The body distributes oxygen (8 bar) and acetylene (0.5 bar) in a cutting torch. Zero is on the common axis of mixer and injector; z points up, away from the flame.

- Hose inlets, brazed in from the top face at z = 31: oxygen at y = 8, spigot 8.92 mm; fuel at y = −8, spigot 9.42. Both are 6 mm long.
- Three valves, M10 × 1 spindles and glands, each gland sealing on an 8.5 × 1.5 O-ring 12.9 to 15 mm out from its seat. Heating oxygen: seat 2 mm, at x = 6, facing +x. Fuel: 2.5 mm, at x = −6, facing −x. Cutting oxygen: 2.5 mm, at y = 15, z = 16, facing +y. The knobs of the heating oxygen and fuel valves reach 3.5 mm over the ends of their bosses with a 16 mm recess, and up to 1.6 mm further as the seats bed in.
- Mixer, entering from z = −26: 10.95 mm spigot with O-ring, M16 × 1 nut.
- Injector: M4 × 0.5, shoulder at z = −14, fed with heating oxygen; fuel arrives beside it.
- Cutting oxygen outlet, at y = 18.5, z = −2, facing down: 6.45 mm spigot with O-ring.

1,500 a year.

Ports face five ways, and milling that from a block would turn most of it into chips. A forging in CW617N is near the shape at this volume, and its dense grain suits gas. Only the neck, the end faces, the ports and the passages are machined.

A 20 mm barrel carries two side bosses, the inlet block and the cutting valve's boss. Each valve port has an 11 mm counterbore for its ring, and one M10 × 1 thread for both gland and spindle.

The inlet sockets are 9 and 9.5 mm across and 9 deep. The spigots leave 3 mm free at the bottom, where slanting 2.5 mm holes start toward the side valves. The oxygen divides there, with a 3 mm hole to the cutting valve.

Heating oxygen runs down the axis to the injector, and fuel through a 2.2 mm hole 4 mm beside it. The thinnest wall between the gases is 0.9 mm, from that hole to the injector's thread, so the drill must not wander. The neck keeps 1.7 mm of wall at its thread relief.

CAD program (build123d, mm):

```python
"""Valve body."""

import math
from typing import NamedTuple
from build123d import *

X, Y, Z = Vector(1, 0, 0), Vector(0, 1, 0), Vector(0, 0, 1)
COARSE = {3: 0.5, 4: 0.7, 5: 0.8, 6: 1.0, 8: 1.25}
BARREL_D = 20
BARREL_Z = (-18, 12)
BLOCK_TOP = 31
INLET_Y = 8
SEAT_X, CUT_SEAT_Y, CUT_VALVE_Z, VALVE_L, SEAT_D = 6, 15, 16, 15, 2.5
NEEDLE_SEAT_D = 2
CUT_OUT_Y = 18.5
CUT_OUT_Z = -2
NECK_THREAD, NECK_END, SOCKET_FLOOR = 16, -26, -14  # the valve body's neck for the mixer nut, M16 x 1
RING_GROOVE_W = 2.1
PORT_THREAD, PORT_D, STEM_BORE = 10, 11, 6.5  # M10 x 1 ports with a counterbore for the ring, and the cutting oxygen outlet's bore, in which its spigot's ring seals


class Drilling(NamedTuple):
    """A hole from `at` along a direction. kind: drill, flat (bottom), ream, bore, tap or sink."""
    kind: str
    at: tuple
    along: tuple
    d: float
    depth: float
    thread: float = 0
    pitch: float = 0


def drilled(at, along, d, depth, kind="drill"):
    return Drilling(kind, tuple(at), tuple(Vector(along).normalized()), d, depth)


def tapped(at, along, size, thread, depth=None, pitch=None, kind="tap"):
    pitch = pitch or COARSE[size]
    return Drilling(kind, tuple(at), tuple(along), size, depth or thread + 2.5 * pitch, thread, pitch)


def sunk(at, along, d):
    return Drilling("sink", tuple(at), tuple(along), d, d / 2)


def place(at, along=Z, spin=0):
    """A location whose z points along a direction."""
    along = Vector(along).normalized()
    across = Y if abs(along.X) > 0.99 else X - along * along.X
    return Plane(origin=tuple(at), x_dir=across, z_dir=along).location * Rot(0, 0, spin)


def outline(points, plane=Plane.XY):
    """A sketch through corners (u, v) or (u, v, radius)."""
    if sum(a[0] * b[1] - b[0] * a[1] for a, b in zip(points, [*points[1:], points[0]])) < 0:
        points = points[::-1]
    with BuildSketch() as sketch:
        Polygon(*[p[:2] for p in points], align=None)
        for u, v, *radius in points:
            if radius and radius[0]:
                fillet(sketch.vertices().sort_by_distance((u, v, 0))[0], radius[0])
    return sketch.sketch.moved(plane.location)


def panel(u0, u1, v0, v1, radius=0):
    return [(u0, v0, radius), (u1, v0, radius), (u1, v1, radius), (u0, v1, radius)]


def revolved(points):
    """A solid of revolution about z through (radius, z)."""
    with BuildPart() as part:
        revolve(outline(points, Plane.XZ), Axis.Z)
    return part.part


def cut_holes(holes):
    for hole in holes:
        r = (hole.d - hole.pitch) / 2
        point = r * math.tan(math.radians(31)) * (hole.kind in ("drill", "tap"))
        if hole.kind == "sink":
            wall = [(r, 0)]
        elif hole.pitch:
            wall = [(hole.d / 2, 0), (hole.d / 2, hole.thread), (r, hole.thread), (r, hole.depth)]
        else:
            wall = [(r, 0), (r, hole.depth)]
        add(revolved([(0, 0), *wall, (0, hole.depth + point)]).moved(place(hole.at, hole.along)), mode=Mode.SUBTRACT)


class Turned(NamedTuple):
    """A round piece along z: outside and inside as (radius, z) with z rising, grooves as (radius, from, to)."""
    outside: list
    inside: list = []
    grooves: list = []
    holes: list = []


def stepped(start, *steps, edge=0.4, inside=False):
    """A contour from steps (diameter, end) or (diameter, end, chamfer); free corners are chamfered."""
    points, way = [], -1 if inside else 1
    for k, (d, end, *own) in enumerate(steps):
        r, size = d / 2, own[0] if own else edge
        rises = [way * (r - steps[j][0] / 2) if 0 <= j < len(steps) else size * 2 for j in (k - 1, k + 1)]
        first, last = (size if rise > size else 0 for rise in rises)
        points += [(r - way * first, start), (r, start + first)] if first else [(r, start)]
        points += [(r, end - last), (r - way * last, end)] if last else [(r, end)]
        start = end
    return points


INJECTOR_THREAD = 4
VALVE_SEATS = [((SEAT_X, 0, 0), X), ((-SEAT_X, 0, 0), -X), ((0, CUT_SEAT_Y, CUT_VALVE_Z), Y)]  # heating oxygen, fuel, cutting oxygen
INLET_SOCKETS, INLET_DEPTH = (9, 9.5), 9  # oxygen and fuel: unlike, so that the inlets can't be brazed in crosswise
NECK = Turned(stepped(NECK_END, (NECK_THREAD, BARREL_Z[0], 0.6), (BARREL_D + 2, BARREL_Z[0] + 1, 0))[:-1], grooves=[(NECK_THREAD / 2 - 0.8, BARREL_Z[0] - 2, BARREL_Z[0])])


def port(mouth, along, thread, depth):
    """A port for a gland, whose O-ring seals in the counterbore; a valve's spindle runs in the same thread."""
    floor = Vector(mouth) + along * RING_GROOVE_W
    return [drilled(mouth, along, PORT_D, RING_GROOVE_W, "flat"), sunk(mouth, along, PORT_D + 0.6), tapped(floor, along, PORT_THREAD, thread - RING_GROOVE_W, depth - RING_GROOVE_W, 1, "flat tap")]


def valve_holes(seat, way, seat_d, passage, kind="drill"):
    return [*port(Vector(seat) + way * VALVE_L, -way, VALVE_L - 1.5, VALVE_L), drilled(seat, -way, seat_d, passage, kind)]


BODY_HOLES = [
    *[hole for valve, bore in zip(VALVE_SEATS, ((NEEDLE_SEAT_D, SEAT_X - 0.5, "ream"), (SEAT_D, 2.6), (SEAT_D, CUT_SEAT_Y - INLET_Y))) for hole in valve_holes(*valve, *bore)],
    *[hole for y, d in zip((INLET_Y, -INLET_Y), INLET_SOCKETS) for hole in (drilled((0, y, BLOCK_TOP), -Z, d, INLET_DEPTH, "flat"), sunk((0, y, BLOCK_TOP), -Z, d + 0.8))],
    drilled((0, INLET_Y + 1.5, BLOCK_TOP - INLET_DEPTH), -Z, 3, BLOCK_TOP - INLET_DEPTH - CUT_VALVE_Z + 1),
    drilled((0, 0, NECK_END), Z, PORT_D, SOCKET_FLOOR - NECK_END, "bore"), sunk((0, 0, NECK_END), Z, PORT_D + 1),
    tapped((0, 0, SOCKET_FLOOR), Z, INJECTOR_THREAD, 5.5, 6.5, 0.5), drilled((0, 0, SOCKET_FLOOR), Z, 2.5, 1 - SOCKET_FLOOR), drilled((-4, 0, SOCKET_FLOOR), Z, 2.2, -SOCKET_FLOOR),
    drilled((0, CUT_OUT_Y, CUT_OUT_Z), Z, STEM_BORE, 8, "bore"), sunk((0, CUT_OUT_Y, CUT_OUT_Z), Z, STEM_BORE + 1), drilled((0, CUT_OUT_Y - 1.2, CUT_OUT_Z + 8), Z, 3, 8),
]
BODY_PASSAGES = [drilled((0, side * (INLET_Y - 1.8), BLOCK_TOP - INLET_DEPTH + 0.7), (side * 7.9, side * (1.8 - INLET_Y), INLET_DEPTH - BLOCK_TOP), 2.5, 23.5) for side in (1, -1)]


def body_forging(stock=0.0):
    """The valve body as forged, about the crossing of its side valves; stock stands on the machined ends as a low roof."""
    def round_bar(at, way, d, length, start, end):
        tip = lambda on: stock * 1.8 * on
        points = [(0, -tip(start)), (d / 2, -stock * start), (d / 2, length + stock * end), (0, length + tip(end))]
        return revolved(points).moved(place(at, way))

    with BuildPart() as part:
        add(round_bar((0, 0, BARREL_Z[0]), Z, BARREL_D, BARREL_Z[1] - BARREL_Z[0] - 3, 1, 0))
        add(round_bar((0, 0, NECK_END), Z, NECK_THREAD + 2.2 * stock, BARREL_Z[0] - NECK_END, 1, 0))
        add(revolved([(0, BARREL_Z[1] - 3), (BARREL_D / 2, BARREL_Z[1] - 3), (6, BARREL_Z[1] + 1), (0, BARREL_Z[1] + 1)]))
        with BuildPart(mode=Mode.PRIVATE) as inlets:
            with BuildSketch():
                SlotCenterToCenter(2 * INLET_Y, 14, rotation=90)
            extrude(amount=40)
            ends = [(-8, 9), (0, 7), (8, 9), (8, BLOCK_TOP + stock), (0, BLOCK_TOP + 1.8 * stock), (-8, BLOCK_TOP + stock)]
            extrude(outline(ends, Plane.XZ), 20, both=True, mode=Mode.INTERSECT)
        add(inlets.part)
        add(round_bar((0, INLET_Y, CUT_VALVE_Z), Y, 15, CUT_SEAT_Y + VALVE_L - INLET_Y, 0, 1) & revolved([(0, 0), (6, 0), (8, 4), (8, 40), (0, 40)]).moved(place((0, INLET_Y, CUT_VALVE_Z), Y)))
        add(round_bar((0, CUT_OUT_Y, CUT_OUT_Z), Z, 11, CUT_VALVE_Z - CUT_OUT_Z, 1, 0))
        for way in (X, -X):
            add(revolved([(0, 0), (8, 0), (6.9, SEAT_X + VALVE_L + stock), (0, SEAT_X + VALVE_L + stock)]).moved(place((0, 0, 0), way)))
            extrude(outline(panel(5, CUT_OUT_Y, CUT_OUT_Z + 3, CUT_VALVE_Z, 1), Plane.YZ), 3, dir=way, taper=5)
    return part.part


with BuildPart() as part:
    add(body_forging())
    chamfer(part.edges().group_by(Axis.Z)[0], 0.6)
    radius, start, end = NECK.grooves[0]
    revolve(outline(panel(radius, BARREL_D, start, end), Plane.XZ), Axis.Z, mode=Mode.SUBTRACT)
    cut_holes(BODY_HOLES + BODY_PASSAGES)

result = part.part
```
